Design the piece that ties a splayed side tube to a main frame tube on a small field rover. Both tubes are 16 mm square aluminium and lie level at the same height.

Datum: the main tube's axis, at the front face of the sleeve behind your part. Another sleeve on the same tube starts 85.3 mm ahead. Both sleeves are 28 mm square, bolted to the tube, and can act as stops. The side tube runs forward and to the right at 15° to the main tube. Its square-cut end is centred 52.4 mm ahead and 21.3 mm to the right, and it has a vertical 4.5 mm hole 16 mm from that end.

The main tube has no hole here and must slide through at assembly. Expect 170 N along the side tube, either way, outdoors in sun and spray. We need one a year.

With no hole in the main tube, the joint has to be trapped. I make its sleeve 84.7 mm long, which leaves 0.3 mm at each end between the two bolted neighbours.

One piece a year with two sockets at 15° suits printing, and ASA stands the sun. Both sockets are 16.4 mm square, with 0.6 mm lead-ins so the tubes start easily. The body is 28 mm square round each tube, so the walls are 5.8 mm. The side socket's outer wall is thinner: the body there slants in towards the main tube, by 2.0 mm over the socket's depth, which leaves 3.8 mm at the socket's end. The bolt doesn't bear on that wall. The side tube's socket is 31 mm deep, and at its end at least 5 mm of plastic remains between it and the main tube. A full-height web fills the angle between the sleeves.

One vertical M4 bolt holds the side tube, with its locknut captive in a pocket 2.4 mm deep. At 170 N the walls above and below the tube take about 85 N each, and the pocket leaves the lower one 3.4 mm: 85 / (4 × 3.4) = 6.3 MPa, which is low for ASA. It prints lying down, nut pocket up, on supports.

CAD program (CadQuery, mm):

```python
"""Near fork joint.

The origin is on the main tube's axis at the joint's rear face, 0.3 mm ahead of the brief's datum; X points forward, Y left and Z up.
Below, the rail is the main tube, the outer rail is the side tube, and the rear beam is the tube that the side tube's front end meets.
"""

import math
import cadquery as cq

TUBE = 16
SOCKET = TUBE + 0.4  # slides on the tube
JOINT, JOINT_ROUND = 28, 7  # section of a joint
LEAD_IN, RIM_BREAK = 0.6, 1.2
BUTT = 0.3  # gap between sleeves that follow each other
M4_HOLE = 4.5
NUT_POCKET, NUT_SINK = 7.3, 2.4  # captive M4 locknut
FRAME_Z, RAIL_Y = 205, 64
CROSS_X = (243, 455)
SPLAY, SPLAY_Y, OUTER_RAIL = 15, 200, 431  # outer rails: angle, where they meet the rear beam, length
SPLAY_STOP = 12
FORK_JOINT_X, FORK_JOINT_DEPTH, FORK_JOINT_BOLT = 144, 31, 16
REAR_BEAM_X = 624
X, Y, Z = cq.Vector(1, 0, 0), cq.Vector(0, 1, 0), cq.Vector(0, 0, 1)
O = cq.Vector(0, 0, 0)


def heading(angle):
    """Unit vector in the plan."""
    return cq.Vector(math.cos(math.radians(angle)), math.sin(math.radians(angle)), 0)


def facing(origin, way):
    """The upright plane at origin that looks along way."""
    return cq.Plane(origin, Z.cross(way), way)


BACK_OUTER = heading(180 - SPLAY)
OUTER_END = cq.Vector(REAR_BEAM_X, -SPLAY_Y, FRAME_Z) + BACK_OUTER * (SPLAY_STOP + OUTER_RAIL)
FORK_JOINT_FLOOR = OUTER_END - cq.Vector(FORK_JOINT_X, -RAIL_Y, FRAME_Z)


def rounded_square(plane):
    """The outline of a joint."""
    core = JOINT - 2 * JOINT_ROUND
    return cq.Workplane(plane).rect(core, core).offset2D(JOINT_ROUND)


def socket(mouth, way, depth, size=SOCKET):
    """The square room for a tube, with its lead-in."""
    plane = facing(mouth, way)
    lead_in = (
        cq.Workplane(plane)
        .rect(size + 2 * LEAD_IN, size + 2 * LEAD_IN)
        .workplane(offset=LEAD_IN)
        .rect(size, size)
        .loft(ruled=True)
    )
    return cq.Workplane(plane).rect(size, size).extrude(depth).union(lead_in)


length, mouth = CROSS_X[0] - JOINT / 2 - BUTT - FORK_JOINT_X, FORK_JOINT_FLOOR - BACK_OUTER * FORK_JOINT_DEPTH

# runs out into the rail's sleeve
run = (Y * -1.5 - mouth).normalized() * (length + JOINT)
arm = cq.Solid.extrudeLinear(rounded_square(facing(mouth, -BACK_OUTER)).val(), [], run)
joint = (
    cq.Workplane(obj=arm)
    .intersect(cq.Workplane("XY").box(200, 200, 200, centered=(False, True, True)))
    .faces(cq.selectors.NearestToPointSelector(mouth.toTuple()))
    .edges()
    .fillet(RIM_BREAK)
)

# the web between the two
web = (
    cq.Workplane("XY")
    .polyline([(0, 0), (mouth + BACK_OUTER * RIM_BREAK).toTuple()[:2], (length, -JOINT / 2), (length, 0)])
    .close()
    .extrude(JOINT / 2, both=True)
)
sleeve = rounded_square(facing(O, X)).extrude(length)
joint = joint.union(web).union(sleeve)

joint = (
    joint.cut(socket(O, X, length))
    .cut(socket(X * length, -X, length))
    .cut(socket(mouth, BACK_OUTER, FORK_JOINT_DEPTH))
)

# M4 clearance hole, with the pocket for its nut
bolt = FORK_JOINT_FLOOR - BACK_OUTER * FORK_JOINT_BOLT
under = cq.Workplane("XY", origin=(bolt - Z * (JOINT / 2)).toTuple())
joint = joint.cut(under.circle(M4_HOLE / 2).extrude(JOINT))
nut = cq.Workplane("XY", origin=(bolt - Z * (JOINT / 2)).toTuple())
joint = joint.cut(nut.polygon(6, NUT_POCKET / math.cos(math.radians(30))).extrude(NUT_SINK))

result = joint
```
